A robot's tool could be docked half a turn out, because its two guide pins are symmetrical. One extra pin on the changer's aluminium rim has to block that: the tool has a hole for it on one side only. It stands 60.7 mm from the centre line, on a rim 16 mm wide. Measured from the rim, the guide pins reach 14.4 mm and the electric contact block 6.2 mm; the block must not be struck first. The pin carries no load in normal work, only the knock of a wrong docking, and is exposed to coolant mist. The firm needs 400 a year.

Height comes first: 10.4 mm puts the tip 4.2 above the contact block, so a reversed tool meets the pin first, and 4 below the guide pins, which have lined the tool up by then.

The pin sits bare in coolant mist and gets knocked, so it is 420 stainless, which can be hardened. It is turned from bar, its flats are milled, and the shank is ground after hardening.

The base is 8 mm across with four flats at 6.5, and 6 high. Above it a 6.2 mm nose ends in a half sphere, which finds the tool's hole easily. A 5 mm shank, 9 long with 0.025 of press, holds it in the rim; the wider base rests on the rim and passes a knock straight into it.

The model, in build123d:

```python
"""Key pin."""

from build123d import *

EDGE = 0.3  # broken edges
LEAD = 0.5  # lead-in chamfers
KEY_PRESS = 0.025
KEY_D, KEY_FLATS, KEY_BASE_H = 8, 6.5, 6
KEY_NOSE_D, KEY_H = 6.2, 10.4
KEY_SHANK_D = 5
KEY_SHANK_L = 9
KEY_SHANK_LINE = [(KEY_SHANK_D + KEY_PRESS - 2 * EDGE, -KEY_SHANK_L), (KEY_SHANK_D + KEY_PRESS, 2 * LEAD - KEY_SHANK_L), (KEY_SHANK_D + KEY_PRESS, 0)]


def half_section(outline):
    """The half section of a turned piece."""
    with BuildSketch(Plane.XZ) as section:
        Polygon(*[(d / 2, z) for d, z in outline], align=None)
    return section.sketch


with BuildPart() as pin:
    with BuildSketch():
        Circle(KEY_D / 2)
        Rectangle(KEY_FLATS, KEY_FLATS, 45, mode=Mode.INTERSECT)
    extrude(amount=KEY_BASE_H)
    Cylinder(KEY_NOSE_D / 2, KEY_H - KEY_NOSE_D / 2, align=(Align.CENTER, Align.CENTER, Align.MIN))
    with Locations((0, 0, KEY_H - KEY_NOSE_D / 2)):
        Sphere(KEY_NOSE_D / 2, arc_size1=0, align=None)
    revolve(half_section([(0, -KEY_SHANK_L)] + KEY_SHANK_LINE + [(0, 0)]), Axis.Z)

result = pin.part
```
